Positions along this servo motor shaft count from the mounting face, rearward positive. In front it offers a plain 16 j6 end, 40 mm long, with an M5 centre thread, and from 0.5 to 7 mm a running surface for an optional 17 mm seal; a 17 mm bearing sits at 9 to 23, magnet cores of 20 mm bore at 35 to 111.2 on a 4 × 4 × 45 mm key, a 15 mm bearing at 124.5 to 135.5, and an encoder on a taper from 12 to 10 mm at 145.5 to 155.5, drawn on by an M4 screw. The bearings' inner rings are 25.6 and 21.4 mm across outside. It turns at 5000 rpm with 420 N across the middle of its free end, 180 N of thrust and 11.1 Nm, and 12,000 are made a year.

Bending peaks at the undercut beside the front bearing, 16.6 mm across. With 553 N of bearing reaction the moment there is 420 × 41.5 − 553 × 5.5 = 14,400 N mm, or 32 MPa. Quenched and tempered 42CrMo4 has ample margin, so the standard end and the bearings set the diameters, not strength.

The shaft is turned between centres, and the journals are ground from the same centres, so that they run true to each other. Undercuts 0.2 mm deep let the wheel reach each shoulder.

The steps follow assembly. A 23 mm collar stops the front bearing on one side and the cores on the other. The cores come from the rear, so the rear bearing's shoulder is only 19 mm and passes through their bore. The seal's land is 16.9 mm, so the front bearing slides over it without marking it. The journals are 0.011 mm over nominal for a press fit.

The part in CadQuery (millimetres):

```python
"""Shaft."""

from math import radians, tan
import cadquery as cq

PITCH = {2.5: 0.45, 3: 0.5, 4: 0.7, 5: 0.8}
DRILL_POINT = 140
LEAD_IN = 0.5
FRONT_BEARING = (17, 47, 14, 25.6, 38.8)  # 6303; its seat also takes the optional 17 x 47 x 7 shaft seal
REAR_BEARING = (15, 35, 11, 21.4, 29)  # 6202
FRONT_BEARING_AT = 9
HOUSING_END = 136.5
STACK_AT = 35
STACK_L = 76.2
STACK_END = STACK_AT + STACK_L
CORE_BORE = 20
CORE_PLAY = 0.03
KEY_W = 4
KEY_L = 45
KEY_SEAT = 2.5
SHAFT_D, SHAFT_L, SHAFT_THREAD, CENTRE_D = 16, 40, 12.5, 7
SEAL_LAND_D, SEAL_LAND_L, JOURNAL_FIT = 16.9, 8.5, 0.011  # journals m5: 0.007 tight at the least, which holds 1000 N along the shaft
COLLAR_D, REAR_COLLAR_D, NECK_D, REAR_CENTRE_D = 23, 19, 13, 5.5
RELIEF_W, RELIEF_DEPTH = 1.5, 0.2
TAPER_AT, TAPER_L, TAPER_D, TAPER_THREAD = 145.5, 10, (12, 10), 10.5
REAR_HUB_L = 12
REAR_BEARING_AT = HOUSING_END - REAR_HUB_L


def half_section(corners):
    """A sketch of (radius, z) to revolve about z."""
    return cq.Workplane("XZ").polyline(corners).close()


def drill_tip(d):
    return d / 2 / tan(radians(DRILL_POINT / 2))


def drill_depth(d, thread):
    """Full diameter under a blind thread."""
    return thread + 2 * PITCH[d]


def tapped_hole(d, thread):
    """A blind thread from z = 0 down, with its core hole."""
    core, depth = d - PITCH[d], drill_depth(d, thread)
    return half_section([(0, 0), (d / 2, 0), (d / 2, -thread), (core / 2, -thread), (core / 2, -depth), (0, -depth - drill_tip(core))]).revolve(360, (0, 0), (0, 1))


def shaft_steps():
    """Half section of the shaft from its front end, with a lead-in at each step that something slides over."""
    front, rear, core = (FRONT_BEARING[0] + JOURNAL_FIT) / 2, (REAR_BEARING[0] + JOURNAL_FIT) / 2, (CORE_BORE - CORE_PLAY) / 2
    collar, journal_end = FRONT_BEARING_AT + FRONT_BEARING[2], REAR_BEARING_AT + REAR_BEARING[2] + 1
    return [(SHAFT_D / 2 - LEAD_IN, -SHAFT_L), (SHAFT_D / 2, LEAD_IN - SHAFT_L), (SHAFT_D / 2, 0), (SEAL_LAND_D / 2, LEAD_IN), (SEAL_LAND_D / 2, SEAL_LAND_L), (front, SEAL_LAND_L + LEAD_IN), (front, collar),
            (COLLAR_D / 2, collar), (COLLAR_D / 2, STACK_AT), (core, STACK_AT), (core, STACK_END), (REAR_COLLAR_D / 2, STACK_END + 2), (REAR_COLLAR_D / 2, REAR_BEARING_AT),
            (rear, REAR_BEARING_AT), (rear, journal_end - LEAD_IN), (rear - LEAD_IN, journal_end), (NECK_D / 2, journal_end), (NECK_D / 2, TAPER_AT - 1), (TAPER_D[0] / 2, TAPER_AT), (TAPER_D[1] / 2, TAPER_AT + TAPER_L)]


def shaft_reliefs():
    """(radius, start) of the grinding relief behind the seal's land and at each shoulder."""
    return [(SEAL_LAND_D / 2, SEAL_LAND_L - RELIEF_W), (FRONT_BEARING[0] / 2, FRONT_BEARING_AT + FRONT_BEARING[2] - RELIEF_W), (REAR_BEARING[0] / 2, REAR_BEARING_AT), (CORE_BORE / 2, STACK_AT)]


end, centre, rear_centre = TAPER_AT + TAPER_L, CENTRE_D / 2, REAR_CENTRE_D / 2
shaft = half_section(
    [(0, centre / tan(radians(30)) - SHAFT_L), (centre, -SHAFT_L), *shaft_steps(), (rear_centre, end), (0, end - rear_centre / tan(radians(30)))]
).revolve(360, (0, 0), (0, 1))
for r, z in shaft_reliefs():
    relief = cq.Workplane("XY", origin=(0, 0, z)).circle(r + 1).circle(r - RELIEF_DEPTH).extrude(RELIEF_W)
    shaft = shaft.cut(relief)
shaft = shaft.cut(tapped_hole(5, SHAFT_THREAD).rotate((0, 0, 0), (1, 0, 0), 180).translate((0, 0, -SHAFT_L)))
shaft = shaft.cut(tapped_hole(4, TAPER_THREAD).translate((0, 0, end)))
keyway = (
    cq.Workplane(cq.Plane((CORE_BORE / 2 - KEY_SEAT, 0, STACK_AT + STACK_L / 2), (0, 0, 1), (1, 0, 0)))
    .slot2D(KEY_L, KEY_W)
    .extrude(KEY_W)
)

result = shaft.cut(keyway)
```
